Inside each side wall of the robot's sliding shell we need a surface by which the shell's tail can stand on the chassis while the rear panel is off.

Datum: the wall's inner face, at the level of the bearing surface. The wall is 1.2 mm steel. The chassis support is a 4 mm plate on edge, 30 mm long in the sliding direction, between 8.8 and 12.8 mm from the wall. The end that your part meets first is a ramp, 12 mm long and 8 mm high, which lifts the shell's tail; the other 18 mm of the top are level. Your part runs up the ramp and slides along the top. The shell may stop up to 4 mm short of its place.

Only a band 20 mm deep from the wall is free as the shell slides off past the electronics. Load is 9 N each side. The outside of the wall is visible and painted white, so no fixing may show there. 400 a year.

The bearing surface has to stand out from a thin wall, so I fold an angle from 2 mm S235. Its upright, 22 mm high, is spot welded to the wall before painting, which leaves no screw head outside. The welds would still dent the 1.2 mm wall and show through the paint, so the electrode on the outside is a flat copper pad, and any mark left is filled and ground flush before painting.

The foot is 18 mm deep. That keeps it inside the 20 mm band and carries it 5.2 mm past the support's inner face. The bend's outer radius is 4 mm, so the underside is flat long before the support begins at 8.8 mm.

Along the slide it is 40 mm long, 5 mm more than the support at each end. With the shell 4 mm short of its place, the whole support is still covered.

Strength is no issue: 9 N about 11 mm from the wall gives 97 N mm on 27 mm³, under 4 MPa. There are no holes. The part is laser cut, tumbled and painted with the shell.

The model, in build123d:

```python
"""Shell ledge."""

from build123d import *

UP = (0, 0, 1)
ON, CUT = (Align.CENTER, Align.CENTER, Align.MIN), Mode.SUBTRACT
SHEET = 2
CLEAT_H = 22
LEDGE_W = 40
LEDGE_FOOT = 18


def seat(point, way=UP, x=None):
    """The place at point whose z runs along way."""
    return Location(Plane(point, x_dir=x, z_dir=way))


def level(points, z):
    return [(x, y, z) for x, y in points]


def rods(d, points, way, length, mode=Mode.ADD):
    with Locations(*[seat(p, way) for p in points]):
        Cylinder(d / 2, length, align=ON, mode=mode)


def holes(d, points, way, depth):
    rods(d, points, way, depth, CUT)


def folded(points, t, plane=Plane.XZ, radii=None):
    """The section of a bent sheet: points run along one face, the metal lies on their left; inner radii are t unless given."""
    face = [Vector(p) for p in points]
    runs = [(b - a).normalized() for a, b in zip(face, face[1:])]
    lefts = [Vector(-run.Y, run.X) for run in runs]
    back = [p + (a + b) * (t / (1 + a.dot(b))) for p, a, b in zip(face, lefts[:1] + lefts, lefts + lefts[-1:])]
    with BuildSketch(plane) as sketch:
        Polygon(*[(p.X, p.Y) for p in face + back[::-1]], align=None)
        for k, r in enumerate(radii or [t] * (len(face) - 2), 1):
            outside = runs[k - 1].cross(runs[k]).Z > 0
            fillet(sketch.vertices().sort_by_distance(face[k])[0], r + t * outside)
            fillet(sketch.vertices().sort_by_distance(back[k])[0], r + t * (not outside))
    return sketch.sketch


w = LEDGE_W
foot = LEDGE_FOOT
h = CLEAT_H
t = SHEET
screws = []
d = 0

with BuildPart() as part:
    extrude(folded([(0, h), (0, 0), (foot, 0)], t), w / 2, both=True)
    if screws:
        holes(d, level(screws, 0), UP, t)

result = part.part
```
